- Catch for the lower quarter-turn lock of a shredder's removable front panel. The lock's cam grips behind it, and a block on the panel rests against its front.
- Datum: the front upper edge of the frame's base beam, a steel tube 60 mm wide on top, and the lock's axis seen from the front.
- The cam's gripping face lies 64 mm ahead of the edge and, at the lock's axis, 25 mm above the beam's top. The block's face is parallel to it, 3 mm further forward. Both lean forward by 3.2 degrees.
- Shut, the cam reaches 35 mm to the right of the axis and is 18 mm wide. To open, it turns upward through 90 degrees and must then pass.
- The block is 30 mm square, centred 32 mm to the right, level with the axis.
- Load: a hand pulling the panel forward, 60 N, all at this cam.
- 150 a year; dry room.

A single folded strip does this: 3 mm S235, laser-cut, 36 mm wide, with one bend of 3 mm inside radius. It is welded to the base beam and powder-coated with the frame.

- **Thickness:** the sheet fills the 3 mm between block and cam, so the shut lock holds the panel without rattle.
- **Bend:** the upright leans forward by 3.2 degrees, so cam and block meet it flat.
- **Width and place:** it runs from 14 to 50 mm right of the lock's axis. The shut cam laps it by 21 mm. Turned up, the cam reaches only 9 mm to the right and passes with 5 mm to spare.
- **Foot:** it laps the beam by 40 mm for the weld and reaches forward from there.
- **Strength:** the pull acts 23 mm above the foot's middle. 60 x 23 over 36 x 3² / 6 gives 26 MPa.

CAD program (OpenSCAD, mm):

```openscad
// Lower keeper. x points right, y to the rear, and z up from the floor.
// x = 0 is the strip's middle, 32 mm right of the lock's axis; the base beam's
// front upper edge lies at y = 725, z = 146.

$fn = 96;

FRONT = [[-695, 95], 1335];  // concave front panel
LOCK_ANGLES = [43, 3.2];  // on the front panel's arc
CAM_DEPTH = 23;
BASE = [60, 40, 3];
KEEPER_TIP = 15;
LOWER_KEEPER_FOOT = 40;
CASTOR_H = 96;
PAD_T = 10;
BASE_Z = CASTOR_H + PAD_T;
BASE_TOP = BASE_Z + BASE[1];
KEEPER_W = 36;
KEEPER_T = 3;
MILL_Y = 915;
MOUNTS = [for (y = [-160, 235], x = [-298, 298]) [x, y]];

// A place behind the front panel, in y and z, moved up along the panel.
function on_front(angle, depth = 0, up = 0) =
    FRONT[0] + (FRONT[1] + depth) * [cos(angle), sin(angle)] + up * [-sin(angle), cos(angle)];

function unit(v) = v / norm(v);
function left(v) = [-v[1], v[0]];

// Points of an arc, from one angle to another.
function arc(centre, r, from, to) =
    let (steps = $fn / 4)
    [for (i = [0:steps]) let (a = from + (to - from) * i / steps) centre + r * [cos(a), sin(a)]];

// Section of a sheet t thick, folded to the left at the second of the three
// points of its middle line, with an inside radius of bend times t.
module strip(middle, t, bend = 1) {
    n1 = left(unit(middle[1] - middle[0]));
    n2 = left(unit(middle[2] - middle[1]));
    centre = middle[1] + (n1 + n2) * (bend + 0.5) * t / (1 + n1 * n2);
    from = atan2(-n1[1], -n1[0]);
    turn = acos(n1 * n2);
    polygon(concat(
        [middle[0] - n1 * t / 2],
        arc(centre, (bend + 1) * t, from, from + turn),
        [middle[2] - n2 * t / 2, middle[2] + n2 * t / 2],
        arc(centre, bend * t, from + turn, from),
        [middle[0] + n1 * t / 2]
    ));
}

// A folded strip: its middle line lies in y and z, its width along x.
module folded(middle, t, width) {
    rotate([90, 0, 90])
        linear_extrude(width, center = true)
            strip(middle, t);
}

BASE_START = MILL_Y + MOUNTS[0][1] - BASE[0] / 2;

tip = on_front(LOCK_ANGLES[1], CAM_DEPTH - KEEPER_T / 2, KEEPER_TIP);
level = BASE_TOP + KEEPER_T / 2;

folded([
    tip,
    [tip[0] + (tip[1] - level) * tan(LOCK_ANGLES[1]), level],
    [BASE_START + LOWER_KEEPER_FOOT, level]
], KEEPER_T, KEEPER_W);
```
